- Side wall of a welded console frame. It links the suspension at the top to a gripper mount at the bottom.
- Datum: top front corner of the console seen from the side; y to the rear, z up.
- Rear plate: outer face at y = 127 mm, bent over into the top at z = 0.
- Gripper mount: a plate sloping at 45 degrees, from (127, -342) to (49, -420). A floor closes the bottom at z = -420 mm.
- A sheet cover lies against the outside and needs M5 fixings at (43, -12), (79, -16), (76, -114), (36, -206), (83, -168) and (31, -408). Behind the first lies a cross bar, tapped M5; behind the other five there is no thread yet.
- Panel instruments need the first 20 mm behind the front free.
- Load, shared by two walls: a 50 kg reel at y = 307 mm and a 9 kg gripper, at worst at about y = 290 mm.
- 3 mm is free between the frame's cross plates and the cover.
- 400 walls a year.

Cross plates and cover leave exactly 3 mm, so this is a flat 3 mm S235 plate, laser-cut. Its outline follows the rear plate, the 45 degree mount and the floor, so these can be welded along its edges. The front edge stands back to y = 22 mm for the instruments.

Strength leaves room to spare. Two windows, 57 mm wide and 63 and 95 mm high, take 0.2 kg out of each wall. Beside the lower one, strips of 20 and 28 mm remain. Reel and gripper bend the frame there with about 131 N m, half of it in each wall. With 81 mm between the strips that is about 800 N in each, plus a share of the weight: roughly 12 MPa. The windows' corners have a 15 mm radius.

The six cover holes are 5.5 mm, which clears M5. The first screw goes on into the cross bar. Behind each of the other five holes an M5 weld nut without a collar, centred by a screw, is welded to the inside after cutting. The plate has no bend and is the same on both faces, so one cut part serves left and right.

CAD program (build123d, mm):

```python
"""Chassis side, drawn flat: x is the brief's y, y is the brief's z, and z 0 is the middle of the sheet."""

from build123d import *

CONSOLE_D = 127
CONSOLE_H = 420
CONSOLE_CUT = 78
CHASSIS_T = 3
CHASSIS_FRONT = 22
SIDE_SCREWS = [(43, -12), (79, -16), (76, -114), (36, -206), (83, -168), (31, -408)]
CLEAR = {3: 3.4, 4: 4.5, 5: 5.5, 6: 6.6, 8: 9, 10: 11, 12: 13.5, 16: 17.5}


def outline(points, plane=Plane.XY, corner=fillet):
    """A polygon; a third number at a point is its corner's radius or chamfer."""
    with BuildSketch() as sketch:
        with BuildLine():
            Polyline(*[p[:2] for p in points], close=True)
        make_face()
        for x, y, size in (p for p in points if len(p) == 3):
            corner(sketch.vertices().sort_by_distance((x, y, 0))[0], size)
    face = sketch.face()
    return plane * (face if face.normal_at().Z > 0 else -face)


def holes(plane, spots, d, depth=None):
    with Locations(*[plane.location * Pos(*spot) for spot in spots]):
        Hole(d / 2, depth)


def rectangle(x0, x1, y0, y1, plane=Plane.XY, r=0):
    return outline([(x, y, r) if r else (x, y) for x, y in ((x0, y0), (x1, y0), (x1, y1), (x0, y1))], plane)


with BuildPart() as piece:
    with BuildSketch():
        add(outline([(CHASSIS_FRONT, 0), (CONSOLE_D, 0, 6), (CONSOLE_D, CONSOLE_CUT - CONSOLE_H), (CONSOLE_D - CONSOLE_CUT, -CONSOLE_H), (CHASSIS_FRONT, -CONSOLE_H)]))
        for top, bottom in ((-35, -98), (-225, -320)):
            add(rectangle(CHASSIS_FRONT + 20, CONSOLE_D - 28, bottom, top, r=15), mode=Mode.SUBTRACT)
    extrude(amount=CHASSIS_T / 2, both=True)
    holes(Plane.XY, SIDE_SCREWS, CLEAR[5])

result = piece.part
```
